- A thin steel tube turns with a joint's output. This part fixes a sensor magnet to its end, protects the lead that comes out of it, and carries a small drum that guides the lead on.
- Datum: tube axis; the tube ends at z = 47.9, 2.5 outside and 1.9 inside.
- Ring magnet: 8 outside, 4 bore, 2 high, upper face at z = 47.9.
- Motor shaft: ends at z = 45.3 and spins round the tube.
- Fixed sensor board: z = 48.4 to 49.4, with a 7 mm hole on the axis.
- Drum: bore 5.8, reaching from z = 50 to a floor at z = 51.4.
- Lead: 1.2 across, soft insulation.
- Must not disturb the magnet's field, and must come off the tube undamaged for service.
- Turns less than half a turn, with almost no load. 200 a year.

Nylon leaves the magnet's field alone and is kind to the lead. At 200 a year a piece this small and round is quickest turned from rod, with both seats cut in one chucking.

Two shoulders at z = 47.9 fix every height. The magnet slides up a 3.96 mm neck until it meets the head. Inside, the 2.55 mm bore narrows to 1.8 mm, so the holder stops on the tube's end. That narrower mouth also covers the cut steel edge, since the tube is 1.9 mm inside, and its upper rim is chamfered where the lead leaves.

The bore leaves 0.05 mm on the tube for a low-strength adhesive, which a twist breaks. The neck ends at z = 45.7, 0.4 mm clear of the spinning shaft.

The head is 5.5 mm across. It passes the board's hole with 0.75 mm all round and ends at z = 51.4, where the drum sits on it.

CAD program (FreeCAD, mm):

```python
"""Magnet holder."""

import FreeCAD as App
import Part
from FreeCAD import Vector

EDGE = 0.3  # lead-in on turned pieces
GLUE = 0.04
TUBE_D = 2.5
OUTPUT_MAGNET = (8, 4, 2)
HOLDER_Z, HOLDER_TOP, HOLDER_D, HOLDER_MOUTH = 45.7, 51.4, 5.5, 1.8  # the magnet's holder lines the guard tube's mouth, and carries the lead's drum
HOLDER_PLAY = 0.05  # for a low-strength adhesive, so that it twists off for service
TUBE_TOP = 47.9


def outline_of(section):
    """The section as points (radius, 0, z), with its chamfers drawn."""
    points, out = [Vector(p[0] / 2, 0, p[1]) for p in section], []
    for k, p in enumerate(points):
        near = (points[k - 1], points[(k + 1) % len(points)])
        out += [p + (q - p).normalize() * section[k][2] for q in near] if len(section[k]) > 2 else [p]
    return out


def sketch_of(section):
    points = outline_of(section)
    return Part.Face(Part.makePolygon(points + [points[0]]))


HOLDER_BORE = TUBE_D + HOLDER_PLAY
MAGNET_HOLDER = [(HOLDER_BORE, HOLDER_Z, 0.15), (OUTPUT_MAGNET[1] - GLUE, HOLDER_Z, 0.15), (OUTPUT_MAGNET[1] - GLUE, TUBE_TOP), (HOLDER_D, TUBE_TOP), (HOLDER_D, HOLDER_TOP),
                 (HOLDER_MOUTH, HOLDER_TOP, EDGE), (HOLDER_MOUTH, TUBE_TOP), (HOLDER_BORE, TUBE_TOP)]

holder = sketch_of(MAGNET_HOLDER).revolve(Vector(0, 0, 0), Vector(0, 0, 1), 360)

result = holder
Part.show(result)
```
